Please design the upper cover of a bathroom scrubbing robot. Datum: floor z = 0, nose toward −x, centreline y = 0.

- Chassis rim at z = 52: tail at x = 109, half width 94, narrowing to 74 ahead of x = −26, front at x = −78. Its groove is 2 wide and 2.6 deep, 1 inside the outline, and holds a 2 mm sponge cord.
- Screws for plastic, 2.9 mm, rise through towers at (−69.5, ±13), (1, ±64) and (95.5, ±25), with tops at z = 41, 70 and 58. An O-ring, 3 x 1.2, lies in each top and seals against the cover.
- A bumper's rear edge runs at x = −29.8 up the flanks and −66.8 across the top. It moves back 3.
- Lens 59 across, 2.3 thick, at x = 33, top at z = 87.5, tilted 1.2° down to the rear.
- Panel board below it, top at z = 76.5, holes at (12, 0) and (44, ±17.5). Digits 19.6 x 23 at x = 25; a 9 mm touch spring at x = 48.
- A self-adhesive vent membrane, 8 mm across, sticks on top of the cover at (−70.5, 36), under the bumper.

A hand leans on it with 100 N. Splashes and cleaners reach it. 20,000 a year.

The cover must seal, carry a hand and look clean from above. I mould it in ABS with 3 mm walls. Ribs under the crown reach down to z = 77; about 1.6 mm thick at the skin, they are near half the wall, which limits sink marks.

A tongue 1.25 mm deep enters the chassis groove and leaves 1.35 mm for the 2 mm cord, squeezing it by a third. Six 7 mm bosses meet the towers and take the screws from below, so no screw shows from above.

The front edge stands at least 3.6 mm from the bumper, 0.6 more than its travel. Ahead of that edge a flat lid, 3 mm thick, continues under the bumper to close the rim. The membrane covers its 3 mm vent hole.

The lens sits in a 59.3 mm recess, which also hides the moulding gate. The recess has a window for the digits and an 11 mm hole for the touch spring. Three small bosses hold the panel board at its height.

The model, in build123d:

```python
"""Top shell."""

import math
from functools import cache
from build123d import *

SIDES = (-1, 1)  # left, right
WALL, DRAFT, PIN_DRAFT = 3, 1, 0.6
WAIST = 52  # the seam between the upper and the lower shells
LENS_X, LENS_D, LENS_TOP, LENS_TILT = 33, 59, 87.5, 1.2
LENS_T, LENS_SUNK = 2.3, 1.5
DISH_D, DISH_DEEP = 68, 0.6  # the crown dips toward the lens
NOSE, TAIL, HALF, WIDEST = -102, 109, 94, -20
FULLNESS = (6, 6, 6, 2.6, 2.5)
WAIST_ROW = (WAIST, 0, NOSE, TAIL, HALF, WIDEST, *FULLNESS)
CROWN = (
    WAIST_ROW,
    (65, 0, -100, 108, 93, WIDEST, *FULLNESS),
    (81, 0.6, -89, 96, 91, -12, 6, 5.5, 5.5, 2.4, 3),
    (86, LENS_TILT, -58, 89, 71, -5, 6, 5, 5, 2.2, 4),
    (86.3, LENS_TILT, -38, 79, 55, 14, 4, 3.5, 3.5, 2.1, 2),
    (86.7, LENS_TILT, LENS_X - 26, LENS_X + 26, 26, LENS_X, 2, 2, 2, 2, 0),
)
SEAM_X, SEAM_GAP, SEAM_DRAFT = -28, 3.6, 0.6
SEAM_HALF = ((SEAM_X, 110, 0), (SEAM_X, 71.5, 6), (-65, 50, 34))
FRONT_X = SEAM_X + SEAM_GAP / 2  # the body's front wall at the flanks
BAY_X = -78
BAY_HALF = 74
BAY_R = 19
RIM = 4
TONGUE = (1.3, 2.7)
TONGUE_HIGH = 1.25
PILOT = 2.3
SMALL_BOSS_D = 5
SMALL_PILOT = 1.75
SHELL_BOSS_D = 7
TOWERS = [(x, s * y, top) for x, y, top in ((-69.5, 13, 41), (1, 64, 70), (95.5, 25, 58)) for s in SIDES]  # shell screws
VENT_AT, VENT_D = (-70.5, 36), 3  # under the bumper
PAD_Z = 82.5
PANEL_Z = 76.5
PANEL_HOLES = ((-21, 0), (11, -17.5), (11, 17.5))
KEY_X = 15
KEY_HOLE = 11
DIGIT_X = -8
DISPLAY = (19.6, 23)
DISPLAY_R = 1


def polar(r, degrees):
    return r * math.cos(math.radians(degrees)), r * math.sin(math.radians(degrees))


def both_sides(half):
    """Corners of a symmetric outline, from those on its +y side."""
    return (*half, *((x, -y, r) for x, y, r in reversed(half)))


def rounded_edges(corners):
    """Lines and arcs through corners (x, y, radius), open at both ends."""
    points, edges = [Vector(x, y) for x, y, _ in corners], []
    last = points[0]
    for before, here, after, (_, _, r) in zip(points, points[1:], points[2:], corners[1:]):
        a, b = (before - here).normalized(), (after - here).normalized()
        half = math.radians(a.get_angle(b)) / 2
        start, end = here + a * (r / math.tan(half)), here + b * (r / math.tan(half))
        edges.append(Edge.make_line(last, start))
        if r:
            edges.append(Edge.make_three_point_arc(start, here + (a + b).normalized() * (r / math.sin(half) - r), end))
        last = end
    return [*edges, Edge.make_line(last, points[-1])]


def outline(corners, inset=0.0, plane=Plane.XY):
    """A face with rounded corners (x, y, radius), drawn in by inset."""
    points = [Vector(x, y) for x, y, _ in corners]
    turn = math.copysign(1, sum(p.cross(q).Z for p, q in zip(points, points[1:] + points[:1])))
    moved = []
    for k, (here, (_, _, r)) in enumerate(zip(points, corners)):
        a, b = (here - points[k - 1]).normalized(), (points[(k + 1) % len(points)] - here).normalized()
        p = here + Vector(0, 0, turn).cross(a + b) * (inset / (1 + a.dot(b)))
        moved.append((p.X, p.Y, r and max(r - inset * turn * math.copysign(1, a.cross(b).Z), 0.5)))
    moved = moved[::int(turn)]
    start = ((moved[0][0] + moved[-1][0]) / 2, (moved[0][1] + moved[-1][1]) / 2, 0)
    return plane * Face(Wire(rounded_edges([start, *moved, start]))).clean()


def rectangle(x0, x1, y0, y1, r=0):
    return (x0, y0, r), (x1, y0, r), (x1, y1, r), (x0, y1, r)


def level(z):
    return Plane.XY.offset(z)


def prism(corners, wide, narrow, inset=0.0, draft=DRAFT):
    """An upright body on an outline, which narrows by its draft from the height wide to the height narrow."""
    face = outline(corners, inset, level(wide))
    with BuildPart() as part:
        extrude(face if narrow > wide else -face, abs(narrow - wide), taper=draft)
    return part.part


def peg(x, y, d, tip, root, draft=DRAFT):
    """A round boss or core pin of diameter d at the height tip, which widens by its draft toward root."""
    plane = Plane((x, y, tip), z_dir=(0, 0, root - tip))
    if not draft:
        return Solid.make_cylinder(d / 2, abs(root - tip), plane)
    return Solid.make_cone(d / 2, d / 2 + abs(root - tip) * math.tan(math.radians(draft)), abs(root - tip), plane)


def pilot(x, y, d, bottom, mouth):
    """A cored hole of mean diameter d for a thread-forming screw."""
    return peg(x, y, d - abs(mouth - bottom) * math.tan(math.radians(PIN_DRAFT)), bottom, mouth, PIN_DRAFT)


def profile(points):
    """The half section (radius, z) of a round piece."""
    return Plane.XZ * Face(Wire.make_polygon(points))


def skin_point(rows, s, t):
    """The skin's point s (0 to 1) of the way from the waist, t degrees round from the nose."""
    n = len(rows) - 1
    z, tilt, nose, tail, half, widest, *full, taper = (sum(math.comb(n, k) * s**k * (1 - s) ** (n - k) * v for k, v in enumerate(column)) for column in zip(*rows))
    c, e = polar(1, t)
    reach, p, q = (nose - widest, *full[:2]) if c > 0 else (tail - widest, *full[2:])
    r = 1.2
    for _ in range(8):
        a, b = (r * abs(c)) ** p, (r * abs(e)) ** q
        r *= (a + b) ** (-(a + b) / (p * a + q * b))
    x = widest + reach * r * abs(c)
    return Vector(x, half * r * e * (1 - taper * (x - widest) / 10000), z - math.tan(math.radians(tilt)) * (x - LENS_X))


def waist_point(t, inset=0.0):
    """A point of the waist's outline, drawn in by inset, at z = 0."""
    here, before, after = (skin_point((WAIST_ROW,), 0, t + k) for k in (0, -0.01, 0.01))
    return here + (after - before).normalized().cross(Vector(0, 0, inset)) - Vector(0, 0, WAIST)


def waist_curve(t0, t1, inset):
    return Edge.make_spline([waist_point(t0 + (t1 - t0) * k / 60, inset) for k in range(61)])


@cache
def skin(rows, wall=0.0, rim=0.0):
    """The solid inside a skin, or the room inside its wall, which is thicker by rim at the waist."""
    up, count, steps = math.copysign(1, rows[-1][0] - WAIST), 2 * len(rows) + 1 if len(rows) > 2 else 2, 36

    def point(s, t):
        p = skin_point(rows, s, t)
        if not wall:
            return p
        inward = (skin_point(rows, s, t + 0.01) - skin_point(rows, s, t - 0.01)).cross(skin_point(rows, s + 0.001, t) - p).normalized() * up
        if s == 0 or count == 2:
            inward = Vector(inward.X, inward.Y, 0).normalized()
        elif s == 1:
            inward = Vector(0, 0, -up)
        return p + inward * (wall + rim * (1 - s) ** 4)

    sections = []
    for s in (k / (count - 1) for k in range(count)):
        right = [point(s, 180 * k / steps) for k in range(steps + 1)]
        ways = [Vector(0, (right[1] - right[0]).length, 0), Vector(0, -(right[-1] - right[-2]).length, 0)]
        left = [Vector(p.X, -p.Y, p.Z) for p in reversed(right)]
        sections.append(Wire([Edge.make_spline(half, ends, parameters=list(range(steps + 1)), scale=False) for half, ends in ((right, ways), (left, ways[::-1]))]))
    return Solid.make_loft(sections, ruled=count == 2)


def rim_outline(inset):
    """The sealed body's outline at the waist, drawn in by inset."""
    rear = waist_curve(90, 270, inset)
    end = rear @ 0
    half = ((end.X, end.Y, 0), (FRONT_X + inset, end.Y, RIM - inset), (FRONT_X + inset, BAY_HALF - inset, inset), (BAY_X + inset, BAY_HALF - inset, BAY_R - inset))
    return Face(Wire([rear, *rounded_edges(both_sides(half))]))


def rim_band(insets, z):
    return Pos(Z=z) * Face(rim_outline(insets[0]).outer_wire(), [rim_outline(insets[1]).outer_wire()])


def behind_seam(inset):
    """All that lies behind the seam's middle line, drawn in by inset."""
    return prism(both_sides(((130, 110, 0), *SEAM_HALF)), WAIST, 95, inset, SEAM_DRAFT)


def seam_edges(part, seam):
    """Where a shell's skin meets its wall along the seam."""
    skins = [e for f in part.faces().filter_by(GeomType.BSPLINE) if f.area > 3000 for e in f.edges()]
    return [e for e in skins if (e @ 0.5).Z > WAIST + 0.5 and seam.shell().distance_to(e @ 0.5) < 0.01]


BAY = both_sides(((0, BAY_HALF, 0), (BAY_X, BAY_HALF, BAY_R)))
DISPLAY_OUTLINE = rectangle(DIGIT_X - DISPLAY[0] / 2, DIGIT_X + DISPLAY[0] / 2, -DISPLAY[1] / 2, DISPLAY[1] / 2, DISPLAY_R)
LENS_PLANE = Plane(Location((LENS_X, 0, LENS_TOP - LENS_T), (0, LENS_TILT, 0)))


@cache
def shell_hull(wall):
    """The crown behind the seam; with a wall, the room inside it."""
    seam = behind_seam(SEAM_GAP / 2 + wall)
    with BuildPart() as hull:
        add(skin(CROWN, wall))
        add(seam, mode=Mode.INTERSECT)
        if not wall:
            fillet(seam_edges(hull.part, seam), 1.8)
    return hull.part


RIBS = [  # under the crown, as x0, x1, y0, y1
    *((24, 100, s * y - 0.8, s * y + 0.8) for y in (40, 58) for s in SIDES),
    *((x - 0.8, x + 0.8, *sorted((s * 34, s * 90))) for x in (28, 50) for s in SIDES),
    *((-50, 24, s * 71 - 0.8, s * 71 + 0.8) for s in SIDES),
]
RIB_Z = 77


@cache
def make_top_shell():
    with BuildPart() as room:
        add(shell_hull(WALL))
        add([peg(x, y, SHELL_BOSS_D, top, 90) for x, y, top in TOWERS if top > WAIST], mode=Mode.SUBTRACT)
        add([prism(rectangle(*rib), 88, RIB_Z, -0.1) for rib in RIBS], mode=Mode.SUBTRACT)
        add(peg(LENS_X, 0, LENS_D + 4, PAD_Z, 88, 20), mode=Mode.SUBTRACT)
        add([peg(LENS_X + x, y, SMALL_BOSS_D - 0.2, PANEL_Z, 84) for x, y in PANEL_HOLES], mode=Mode.SUBTRACT)
    with BuildPart() as part:
        add(shell_hull(0))
        # the lid of the brush bay, under the bumper
        add(prism(BAY, WAIST, WAIST + WALL))
        add(room.part, mode=Mode.SUBTRACT)
        add([peg(x, y, SHELL_BOSS_D, top, WAIST + 1) for x, y, top in TOWERS if top < WAIST])
        extrude(rim_band(TONGUE, WAIST), TONGUE_HIGH, dir=(0, 0, -1))
        seat, rim, rise = LENS_D / 2 + 0.15, LENS_SUNK - DISH_DEEP, DISH_DEEP / (DISH_D - LENS_D) * 2
        add(LENS_PLANE * Solid.revolve(profile(((0, 0), (seat, 0), (seat, rim), (seat + 10, rim + 10 * rise), (seat + 10, 5), (0, 5))), 360, Axis.Z), mode=Mode.SUBTRACT)
        # window for the digits, hole for the key's spring, vent and screw pilots
        extrude(Pos(LENS_X) * outline(DISPLAY_OUTLINE, -0.3, level(PAD_Z)), 5, mode=Mode.SUBTRACT)
        add([
            peg(LENS_X + KEY_X, 0, KEY_HOLE, PAD_Z, 88, 0),
            peg(*VENT_AT, VENT_D, WAIST, WAIST + WALL, 0),
            *(pilot(x, y, PILOT, top + 12, top) for x, y, top in TOWERS),
            *(pilot(LENS_X + x, y, SMALL_PILOT, PANEL_Z + 6.3, PANEL_Z) for x, y in PANEL_HOLES),
        ], mode=Mode.SUBTRACT)
    return part.part


result = make_top_shell()
```
